A cabinet door is held shut by a bought quarter-turn lock. Its spindle needs a cam that swings behind a fixed steel upright and pulls the door in.

Datum: the spindle's axis, at the shoulder where the cam seats, with the door shut.

- Spindle end: 7 mm square, 2.7 mm long, with an M5 thread for a retaining screw.
- The upright's near edge is 27 mm from the axis. Its rear face lies 0.6 mm in front of the datum.
- A mirrored door's cam meets this one at the upright's centre line, 47 mm from the axis. They must not touch.
- Turned 90 degrees, the cam must clear the upright.
- The door may stand about 3 mm open when the handle is turned.
- Someone may pull the shut door with 100 N at the lock.
- Two per machine, 200 a year, worked daily without lubrication.

The cam has to catch a door that is not quite shut, so its tip is a ramp. From 32 mm outward it is bent back by 15 degrees. Over the last 13 mm this gains 3.5 mm, enough to gather in the 3 mm gap. The flat part then lies behind the upright with about 4 mm of overlap.

It reaches 45 mm from the axis and stops 2 mm short of the centre line, so the two doors' cams stay 4 mm apart. The 18 mm width clears the upright easily when turned.

Steel S235, 3 mm thick, is laser-cut and bent once. The thickness exceeds the square's 2.7 mm, so the screw clamps the cam and not the spindle. A 100 N pull at 27 mm bends the section beside the 7.2 mm square hole: 2,700 N mm on 10.8 x 3 mm gives 167 N/mm², below the 235 yield.

Rounded corners, tumbling and zinc help it slide and resist rust.

The model, in FreeCAD:

```python
"""Lock cam."""

import math
import FreeCAD as App
import Part
from FreeCAD import Vector

CAM_T = 3
CAM_L = 45
CAM_SQUARE = 7
CAM_KNEE, CAM_RAMP = 32, 15  # the tip is bent back so many degrees, and draws the door in by 3.5


def make_lock_cam():  # reaches behind the mullion
    ramp = math.radians(CAM_RAMP)
    rise = (CAM_L - CAM_KNEE) * math.tan(ramp)

    # the bend has an inside radius of CAM_T
    inner, outer = CAM_T, 2 * CAM_T
    centre = Vector(-CAM_KNEE + outer * math.tan(ramp / 2), outer, -9)

    def bend(r, angle):
        """A point of the bend, at an angle back from its flat end."""
        return centre - Vector(r * math.sin(angle), r * math.cos(angle), 0)

    near_tip = Vector(-CAM_L, rise, -9)
    far_tip = near_tip + Vector(CAM_T * math.sin(ramp), CAM_T * math.cos(ramp), 0)
    near_end = Vector(9, 0, -9)
    far_end = Vector(9, CAM_T, -9)

    outline = Part.Wire([
        Part.LineSegment(near_tip, bend(outer, ramp)).toShape(),
        Part.Arc(bend(outer, ramp), bend(outer, ramp / 2), bend(outer, 0)).toShape(),
        Part.LineSegment(bend(outer, 0), near_end).toShape(),
        Part.LineSegment(near_end, far_end).toShape(),
        Part.LineSegment(far_end, bend(inner, 0)).toShape(),
        Part.Arc(bend(inner, 0), bend(inner, ramp / 2), bend(inner, ramp)).toShape(),
        Part.LineSegment(bend(inner, ramp), far_tip).toShape(),
        Part.LineSegment(far_tip, near_tip).toShape(),
    ])
    cam = Part.Face(outline).extrude(Vector(0, 0, 18))

    corners = [e for e in cam.Edges if abs(e.Length - CAM_T) < 0.01]
    cam = cam.makeFillet(4, corners)

    square = CAM_SQUARE + 0.2
    hole = Part.makeBox(square, CAM_T + 2, square, Vector(-square / 2, -1, -square / 2))
    return cam.cut(hole)


result = make_lock_cam()
Part.show(result)
```
